A pneumatic cylinder needs 2,000 of these guides a year, one at the front of each bore, to carry a 16 mm rod, seal it and take the piston's forward stop. From the guide's front face, where a circlip holds it, the body's 35 mm mouth narrows over a cone 1 mm back to a seat of 33.975 mm after anodising, and a 6 mm air hole enters the bore centred at 34 mm. It holds two pressed-in bushes of 16 x 18 x 10 mm, a 16 x 22 x 4 mm lip seal, O-rings of 1.5 mm cord and an elastic ring 25.8 mm across and 3 mm thick, with a 26.8 x 1.1 mm bead at its base, whose face must stand at 34 mm and takes 2 kN; the overhung rod adds 72 N sideways.

Play here is multiplied at the tool, so seat, bush bore and grooves are turned in one chucking from 6061-T6. The guide stays uncoated to keep its fits.

The seat is 33.94 mm across. The pressed bushes swell it by about 0.01 mm, and it still slides into the body. The bushes lie from 7.5 to 17.5 and from 20.5 to 30.5 mm, which spreads the rod's support over 23 mm at 0.45 MPa on the front bush.

The lip seal sits ahead of them. Two outer grooves give the O-rings 20 % squeeze. A 34.8 mm collar with a cone stops the guide going in too far.

Beyond 30.5 mm the outside drops to a 29 mm neck, so that air from the port passes round it. The rear face, at 33 mm, has a seat 2 mm deep with an undercut, where the elastic ring snaps in and stands 1 mm proud.

The model, in CadQuery:

```python
"""Rod guide."""

import math
import cadquery as cq

edge, lead_in = 0.3, 0.5  # broken edges; chamfers that guide a part in
lead_angle = 30
mouth_d = 35
guide_bore_d = 34
rod_hole_d = 16.5
guide_d, guide_seat_l = guide_bore_d - 0.06, 30.5  # with its bushes pressed in, it still slides into the anodised seat
guide_collar_d, guide_collar_l = mouth_d - 0.2, 1  # its cone stops on the bore's, 0.1 deeper than the circlip needs to spring in
guide_l, guide_neck_d = 33, 29
ring_groove_w = 2
ring_gap = 1.2
guide_ring_zs = (3, 25)
rod_seal_d = 22
rod_seal_z = 2
rod_seal_groove_w = 4.5
bush_d = 18
bush_zs = (7.5, 20.5)
bumper_d = 26
bumper_seat_depth = 2
undercut_d = 27
undercut_w = 1.3


def cone_l(rise):
    """Length of a lead-in that opens so much a side."""
    return rise / math.tan(math.radians(lead_angle))


def groove(r, root_r, z, w):
    """Four corners of a turned groove."""
    return [(r, z), (root_r, z), (root_r, z + w), (r, z + w)]


def bumper_seat():
    """The wall of a bumper's seat as (radius, depth), from its floor to its mouth."""
    lip = bumper_seat_depth - undercut_w
    return [(undercut_d / 2, bumper_seat_depth), (undercut_d / 2, lip), (bumper_d / 2, lip), (bumper_d / 2, edge), (bumper_d / 2 + edge, 0)]


r, collar_r, root_r, hole_r, floor = guide_d / 2, guide_collar_d / 2, guide_bore_d / 2 - ring_gap, rod_hole_d / 2, guide_l - bumper_seat_depth
outside = [(collar_r - edge, 0), (collar_r, edge), (collar_r, guide_collar_l), (r, guide_collar_l + cone_l(collar_r - r)),
           *[p for z in guide_ring_zs for p in groove(r, root_r, z, ring_groove_w)], (r, guide_seat_l - lead_in), (r - lead_in, guide_seat_l),
           (guide_neck_d / 2, guide_seat_l), (guide_neck_d / 2, guide_l - edge), (guide_neck_d / 2 - edge, guide_l)]
inside = [(hole_r, 0), *groove(hole_r, rod_seal_d / 2, rod_seal_z, rod_seal_groove_w), (hole_r, bush_zs[0]), (bush_d / 2, bush_zs[0]), (bush_d / 2, floor - lead_in),
          (bush_d / 2 + lead_in, floor), *[(r, guide_l - depth) for r, depth in bumper_seat()]]
guide = cq.Workplane("XZ").polyline(outside + inside[::-1]).close().revolve(360, (0, 0, 0), (0, 1, 0))

result = guide
```
